One bracket should hold every lamp and camera on our ROV, ten in each vehicle and 80 a year. The crew sets the tilt by hand on deck, up to 12 degrees toward the seat or away from it.

All the lamps and cameras are round, 60 mm in diameter, and weigh up to 0.8 kg. A 66 mm ring at the front begins at least 28 mm ahead of the tilt axis. Each has two flat trunnion faces, 64 mm apart, with an M6 thread in each on the tilt axis.

Seats differ. Most are a flat face with one M8 thread, directly under the body's middle; its button-head screw is 14 mm wide and 4.4 mm high. One is a rotating head with two M6 threads, 14 mm either side of the middle, in a line square to the tilt axis.

Knocks may reach 40 N at the tilt axis. The brackets live in sea water, unpainted where the screws clamp.

A U of sheet metal does the job with two bends, and eighty a year can be cut flat without tooling. I use 3 mm 316 stainless: the clamped faces rub bare whenever the tilt is changed, and must not corrode.

The ears stand 64 mm apart inside, to fit the trunnions. The tilt axis is 42 mm above the seat. The 60 mm body then has 12 mm beneath it; base and screw head take 7.4 mm, which leaves 4.6 mm with the body parallel to the base. Tilted 12 degrees toward the seat, a front ring that begins 28 mm ahead clears the base's front edge by only 0.6 mm; at 13 degrees it touches.

The strip is 44 mm wide, so its ears end 22 mm ahead of the axis, behind the front ring. A 40 N knock at 42 mm bends the two ears to about 13 MPa.

The base has a 9 mm hole in the middle and 6.6 mm holes 14 mm either side, so the same piece fits both kinds of seat. Each ear has a 6.6 mm hole; tightening the M6 screws clamps the tilt by friction. The ears' corners are rounded to 15 mm so that they do not catch hoses or hands. Tumbling takes off the burrs.

The model, in FreeCAD:

```python
"""Swivel bracket."""

import FreeCAD as App
import Part
from FreeCAD import Vector

X = Vector(1, 0, 0)
Z = Vector(0, 0, 1)
CLEAR = {3: 3.2, 4: 4.5, 5: 5.5, 6: 6.6, 8: 9, 10: 11, 12: 13.5, 16: 17.5, 20: 22}


def level(points, z):
    return [(x, y, z) for x, y in points]


BRACKET_T, BRACKET_W, BRACKET_GAP, BRACKET_H, OUTPUT_SCREWS = 3, 44, 64, 42, [(0, -14), (0, 14)]
BRACKET_EAR, BRACKET_R = 12, 15


def block(x, z, height, r):
    """A block from -x to x, standing at z, with its two lower edges along Y rounded."""
    box = Part.makeBox(2 * x, BRACKET_W, height, Vector(-x, -BRACKET_W / 2, z))
    lower = [e for e in box.Edges if abs(e.CenterOfMass.z - z) < 1e-4 and abs(e.CenterOfMass.y) < 1e-4]
    return box.makeFillet(r, lower)


def holes(shape, points, way, d, depth):
    return shape.cut([Part.makeCylinder(d / 2, depth, Vector(*p), way) for p in points])


t, x, top = BRACKET_T, BRACKET_GAP / 2, BRACKET_H + BRACKET_EAR
part = block(x + t, 0, top, 2 * t + 1).cut(block(x, t, top, t + 1))
corners = [
    e for e in part.Edges
    if abs(e.CenterOfMass.z - top) < 1e-4 and abs(abs(e.CenterOfMass.y) - BRACKET_W / 2) < 1e-4
]
part = part.makeFillet(BRACKET_R, corners)
part = holes(part, [(-x - t, 0, BRACKET_H)], X, CLEAR[6], 2 * (x + t))
part = holes(part, [(0, 0, 0)], Z, CLEAR[8], t)
part = holes(part, level(OUTPUT_SCREWS, 0), Z, CLEAR[6], t)

result = part
Part.show(result)
```
